Output gear and shaft of a servo: 2.35 N·m at stall, 280 N on the teeth, ±90° of travel. Datum: its underside, on the axis, +x at neutral; mm.

- Lower bearing: 6 × 10 × 2.5, z 0–2.5, inside the gear, on a fixed boss.
- Upper bearing: same size, z 8.8–11.3.
- Shaft seal: O-ring 6 × 1 in a Ø7.6 seat, z 11.45–12.75; cover hole Ø6.3, up to z 13.2.
- Pinion: 13 teeth, module 0.4, 20°, shift +0.35, thinned 0.008; centres 11; teeth z 1.7–6.5. Ratio 42:13.
- Wheel beside the shaft: Ø14.8 on the pinion's axis, z 6.5–8.5.
- Sensor shaft: acetal Ø3, flats 2.0 apart facing ±y, tip at z 5.0; no play allowed.
- Fixed stops: from z 6.4 up, from radius 5 out; faces 1.3 off the radial lines at ±95°.
- Case wall: radius 8.9; ceiling z 8.8.
- Horn: 25 teeth, Ø5.9, root Ø5.3, from z 13.2, 4 long; M3 screw, 6 deep.

Build 30,000 a year.

Spline, stop rib, bearing recess and a blind shaped socket would each need a separate cut. A metal-injection blank brings them all. The gear teeth are hobbed, the M3 hole tapped, and the steel case-hardened and ground.

The ratio gives 42 teeth, 17.32 mm across and 4.3 mm wide. They bend at 280 / (4.3 × 0.4 × ⅓) = 488 MPa.

The lower bearing presses into a 9.99 mm recess, with a relief above that keeps its inner ring free. The upper one slides onto a 5.99 mm journal above a 6.8 mm shoulder, which clears the neighbouring wheel by 0.2 mm.

The socket is 2.2 mm across its flats. Four ribs on the flats and two on the round sides sink 0.04 mm into the acetal, so there is no play.

The stop rib is 2.6 mm wide and ends at radius 7.7, inside the tooth roots. The spline has 0.5° of draft to leave the mould.

The model, in CadQuery:

```python
"""Output gear."""

import math
import cadquery as cq

COVER_H = 13.7
CORE_DRAFT = 0.5
LEAD_IN = 0.3
PLATEAU_H = 2.0
STAGES = [(0.3, 10, 53, 1.0), (0.3, 12, 48, 1.5), (0.3, 12, 48, 2.0), (0.4, 13, 42, 4.3)]
SHIFT, PRESSURE_ANGLE = 0.35, 20  # pinions +, wheels -
THINNING = [0.025, 0.015, 0.01, 0.008]  # backlash of each gear, by stage: least where the output feels it most
FACES = [stage[3] for stage in STAGES]
GEAR_GAP, END_PLAY = 0.3, 0.05
FIRST_WHEEL_Z = GEAR_GAP
SECOND_WHEEL_Z = FIRST_WHEEL_Z + FACES[0] + GEAR_GAP
THIRD_PINION_Z = SECOND_WHEEL_Z + FACES[1] + GEAR_GAP
OUTPUT_WHEEL_Z = THIRD_PINION_Z + 2 * END_PLAY
LUG_Z = OUTPUT_WHEEL_Z + FACES[3] + GEAR_GAP
THIRD_WHEEL_Z = LUG_Z + 2 * END_PLAY
CEILING_Z = THIRD_WHEEL_Z + FACES[2] + GEAR_GAP
HUB_Z = 1.7  # underside of the output gear and of its lower bearing; this and the levels above count from the case's deck
BEARING_W = 2.5
INNER_SHOULDER_D, OUTER_SHOULDER_D, RELIEF_H = 6.8, 9, 0.3  # each touches one ring only
JOURNAL_D, SHAFT_END_PLAY = 5.99, 0.15  # the inner rings slide onto shaft and boss (g6), so no press goes through the balls
RECESS_D = 9.99
HUB_D, SHAFT_ROOT_R = 12, 0.3
SPLINE_D, SPLINE_ROOT_D, SPLINE_L, SPLINE_TEETH, SPLINE_LAND = 5.9, 5.3, 4, 25, 0.2
HORN_SCREW_D = 3
HORN_THREAD_L = 6
HORN_HOLE_L = 7.2
SLOT_W, SLOT_L, SLOT_DEPTH = 2.2, 3.2, 2.4  # a double-D socket that drives the potentiometer
SLOT_RIB_R, SLOT_RIB_PITCH, SLOT_RIB_BITE = 0.4, 1.5, 0.04  # six ribs sink into the acetal shaft and leave no play
STOP_R, STOP_W = 7.7, 2.6
STOP_H = CEILING_Z - LUG_Z
DOME_H = 2.7
COLLAR_H = 0.5
COVER_TOP = COVER_H + DOME_H + COLLAR_H
POT_SHAFT_D = 3
POT_FLATS = 2


def lean(height, angle):
    return height * math.tan(math.radians(angle))


def polar(radius, angle):
    return radius * math.cos(angle), radius * math.sin(angle)


def level(z):
    return cq.Workplane("XY", origin=(0, 0, z))


def half_section(*points):
    """A closed (radius, z) outline, to be revolved about z."""
    return cq.Workplane("XZ").polyline(points).close()


def wheel_of(stage):
    return STAGES[stage][0], STAGES[stage][2], -SHIFT, THINNING[stage]


def tip_d(module, teeth, shift):
    return module * (teeth + 2 + 2 * shift)


def half_tooth(module, teeth, shift, thinning, radius):
    """Half the angle that an involute tooth fills at this radius."""
    pressure = math.radians(PRESSURE_ANGLE)
    there = math.acos(min(1, module * teeth / 2 * math.cos(pressure) / radius))
    thickness = module * (math.pi / 2 + 2 * shift * math.tan(pressure)) - thinning
    return thickness / (module * teeth) + math.tan(pressure) - pressure - math.tan(there) + there


def gear_outline(plane, module, teeth, shift, thinning):
    """Involute teeth, the first on +x."""
    tip, root = tip_d(module, teeth, shift) / 2, module * (teeth / 2 - 1.25 + shift)
    start = module * teeth / 2 * math.cos(math.radians(PRESSURE_ANGLE))  # the base circle, outside the root
    flank = [(r, half_tooth(module, teeth, shift, thinning, r)) for r in (start + (tip - start) * k / 4 for k in range(5))]
    pitch, foot = 2 * math.pi / teeth, flank[0][1]
    outline = plane.moveTo(*polar(root, -foot))
    for k in range(teeth):
        turn = k * pitch
        rising = [polar(r, turn - a) for r, a in flank]
        falling = [polar(r, turn + a) for r, a in reversed(flank)]
        outline = (
            outline.lineTo(*rising[0])
            .spline(rising[1:], includeCurrent=True)
            .threePointArc(polar(tip, turn), falling[0])
            .spline(falling[1:], includeCurrent=True)
            .lineTo(*polar(root, turn + foot))
            .threePointArc(polar(root, turn + pitch / 2), polar(root, turn + pitch - foot))
        )
    return outline.close()


TEETH_FROM = OUTPUT_WHEEL_Z - HUB_Z
TEETH_TO = TEETH_FROM + FACES[3]
JOURNAL_FROM = CEILING_Z - HUB_Z - SHAFT_END_PLAY
SPLINE_FROM = COVER_TOP - PLATEAU_H - HUB_Z
OUTPUT_L = SPLINE_FROM + SPLINE_L


def spline_points(shrink=0):
    tip, root = SPLINE_D / 2 - shrink, SPLINE_ROOT_D / 2 - shrink
    tooth = ((root, (SPLINE_LAND - 1) / 2), (tip, -SPLINE_LAND / 2), (tip, SPLINE_LAND / 2), (root, (1 - SPLINE_LAND) / 2))  # radius, share of the pitch
    return [polar(r, 2 * math.pi * (k + share) / SPLINE_TEETH) for k in range(SPLINE_TEETH) for r, share in tooth]


def output_spline():
    """The serration is formed in the mould, so it has a little draft."""
    tip = SPLINE_D / 2
    lead_in = half_section((tip - LEAD_IN, OUTPUT_L), (tip, OUTPUT_L), (tip, OUTPUT_L - LEAD_IN)).revolve()
    return (
        level(SPLINE_FROM)
        .polyline(spline_points()).close()
        .workplane(offset=SPLINE_L)
        .polyline(spline_points(lean(SPLINE_L, CORE_DRAFT))).close()
        .loft(ruled=True)
        .cut(lead_in)
    )


def output_stop():
    """A rib on the wheel's top, toward +x."""
    side, top = STOP_W / 2, TEETH_TO + STOP_H
    half = [(STOP_W, TEETH_TO - 1), (STOP_W, TEETH_TO), (side, TEETH_TO), (side - lean(STOP_H, CORE_DRAFT), top)]
    envelope = half_section(
        (0, TEETH_TO - 1), (STOP_R, TEETH_TO - 1), (STOP_R, TEETH_TO), (STOP_R - lean(STOP_H, CORE_DRAFT), top), (0, top)
    ).revolve()
    return (
        cq.Workplane("YZ")
        .polyline(half + [(-y, z) for y, z in reversed(half)]).close()
        .extrude(STOP_R)
        .edges("|X")
        .edges(cq.selectors.BoxSelector((0, -side - 0.1, TEETH_TO - 0.1), (STOP_R, side + 0.1, TEETH_TO + 0.1)))
        .fillet(SHAFT_ROOT_R)
        .intersect(envelope)
    )


def output_slot():
    """The room for the potentiometer's shaft: two ribs turn each flat, and one centres each round side."""
    back = 2 * (SLOT_RIB_R - SLOT_RIB_BITE)
    floor = BEARING_W + RELIEF_H
    flat_ribs = level(floor).rarray(SLOT_RIB_PITCH, POT_FLATS + back, 2, 2).circle(SLOT_RIB_R).extrude(SLOT_DEPTH)
    round_ribs = level(floor).rarray(POT_SHAFT_D + back, 1, 2, 1).circle(SLOT_RIB_R).extrude(SLOT_DEPTH)
    return (
        level(floor).circle(SLOT_L / 2).extrude(SLOT_DEPTH)
        .intersect(level(floor).rect(2 * SLOT_L, SLOT_W).extrude(SLOT_DEPTH))
        .cut(flat_ribs)
        .cut(round_ribs)
    )


def make_output_gear():
    journal, shoulder = JOURNAL_D / 2, INNER_SHOULDER_D / 2
    shaft = (
        cq.Workplane("XZ")
        .lineTo(HUB_D / 2, 0)
        .lineTo(HUB_D / 2, TEETH_TO)
        .lineTo(shoulder + SHAFT_ROOT_R, TEETH_TO)
        .tangentArcPoint((-SHAFT_ROOT_R, SHAFT_ROOT_R))
        .lineTo(shoulder, JOURNAL_FROM)
        .lineTo(journal, JOURNAL_FROM)
        .lineTo(journal, SPLINE_FROM)
        .lineTo(0, SPLINE_FROM)
        .close()
        .revolve()
    )
    wheel = gear_outline(level(TEETH_FROM), *wheel_of(3)).extrude(FACES[3])
    # Recess for the lower bearing, and the socket that turns the potentiometer
    recess = half_section(
        (0, 0), (RECESS_D / 2 + LEAD_IN, 0), (RECESS_D / 2, LEAD_IN), (RECESS_D / 2, BEARING_W),
        (OUTER_SHOULDER_D / 2, BEARING_W), (OUTER_SHOULDER_D / 2, BEARING_W + RELIEF_H), (0, BEARING_W + RELIEF_H)
    ).revolve()
    # M3, for the horn screw
    thread = level(OUTPUT_L).circle(HORN_SCREW_D / 2).extrude(-HORN_THREAD_L)
    pilot = level(OUTPUT_L).circle(HORN_SCREW_D / 2 - 0.25).extrude(-HORN_HOLE_L)
    return (
        shaft.union(wheel)
        .union(output_spline())
        .union(output_stop())
        .cut(recess)
        .cut(output_slot())
        .cut(thread)
        .cut(pilot)
    )


result = make_output_gear()
```
